Left side wall of a small ultrasonic bath; 40 a year. Origin: middle of the bath's floor, inside; x to the right, y to the rear, z up.

- The floor and end walls are one folded piece, 64 mm wide; the end walls' outer faces are at y = ±110.2. The joint must be watertight.
- The bath stands on a shelf at z = -23, with M3 screws from below at x = -24.5, y = ±98.
- Two transducers, 38 mm across, hang from the floor at x = 0, y = -48 and 46.
- The rim, at z = 95, presses on a foam gasket.
- A level switch with an M12 thread passes the wall at y = -64, z = 83.

It holds warm water with detergent, about 83 mm deep, under 40 kHz ultrasound.

The transducers need room under the floor, so something has to hold the bath 23 mm above the shelf. I let the side wall do it: it runs on below the floor and turns inward as a foot. That saves separate legs and their welds.

It is 1.2 mm 304 sheet, laser cut with one bend. Water pushes on it with only 0.5 x 9,810 x 0.083² x 0.218 = 7 N, so the thickness is chosen for welding rather than strength.

The foot is 13 mm wide and, seen from above, ends 1.2 mm short of the transducers. Pressed-in M3 nuts take the screws from below, where a spanner couldn't reach. At that width their holes would be only 4.3 mm from the foot's free edge; such nuts need 4.8 mm, or the edge bulges and they hold less. So the foot widens to 14 mm over the last 30 mm at each end, which gives them 5.3 mm and stays clear of the transducers. At 228 mm long, the wall stands 3.8 mm past each end wall, which gives the weld a ledge to run along. The level switch gets a 12.4 mm hole, with flat sheet round it for the seal.

The part in CadQuery (millimetres):

```python
"""Tank left."""

import cadquery as cq

CLINCH = {2.5: (4.2, 6.3, 1.5), 3: (4.2, 6.3, 1.5), 4: (5.4, 7.9, 2), 5: (6.4, 8.7, 2)}  # shank, body, height
SHEET = 1.5
WASH_Z = 263
BATH_Y = (49, 267)
BATH_FLOOR = 163
TANK_X, TANK_W, TANK_T = 106, 64, 1.2
TANK_FOOT = 13
FOOT_END = (14, 30)  # width and length of the foot's wider ends: the nuts' holes need 4.8 from their middle to the edge
GASKET_GAP = 3.5
BATH_TOP = WASH_Z - SHEET - GASKET_GAP
BATH_SCREW_Y = (60, 256)
TANK_SCREWS = [(TANK_X + side * (TANK_W / 2 - 7.5), y) for side in (-1, 1) for y in BATH_SCREW_Y]
LEVEL_AT = (94, 246)  # y and z of the switch for the lowest level, counted like BATH_Y and BATH_FLOOR
SHELF_Z = 140


def around(middle, size):
    return (middle - size / 2, middle + size / 2)


side = -1

outer, ys = side * (TANK_W / 2 + TANK_T), around(0, BATH_Y[1] - BATH_Y[0] + 10)
low = SHELF_Z - BATH_FLOOR

wall = cq.Workplane("XY", origin=(outer, ys[0], low)).box(
    TANK_T, ys[1] - ys[0], BATH_TOP - BATH_FLOOR - low, centered=False
)
narrow, wide = outer - side * TANK_FOOT, outer - side * FOOT_END[0]
foot = (
    cq.Workplane("XY", origin=(0, 0, low))
    .polyline([
        (outer, ys[0]),
        (wide, ys[0]),  # wider round the nuts
        (wide, ys[0] + FOOT_END[1]),
        (narrow, ys[0] + FOOT_END[1]),
        (narrow, ys[1] - FOOT_END[1]),
        (wide, ys[1] - FOOT_END[1]),
        (wide, ys[1]),
        (outer, ys[1]),
    ])
    .close()
    .extrude(TANK_T)
)

# a bend of one thickness' inside radius
plate = (
    wall.union(foot)
    .edges(cq.selectors.NearestToPointSelector((outer - side * TANK_T, 0, low + TANK_T)))
    .fillet(TANK_T)
    .edges("|Y and <X and <Z")
    .fillet(2 * TANK_T)
)

screws = (
    cq.Workplane("XY", origin=(0, 0, low))
    .pushPoints([(x - TANK_X, y - sum(BATH_Y) / 2) for x, y in TANK_SCREWS if (x - TANK_X) * side > 0])
    .circle(CLINCH[3][0] / 2)
    .extrude(TANK_T)
)
# for the level switch
level = (
    cq.Workplane("YZ", origin=(outer, LEVEL_AT[0] - sum(BATH_Y) / 2, LEVEL_AT[1] - BATH_FLOOR))
    .circle(12.4 / 2)
    .extrude(TANK_T)
)

result = plate.cut(screws).cut(level)
```
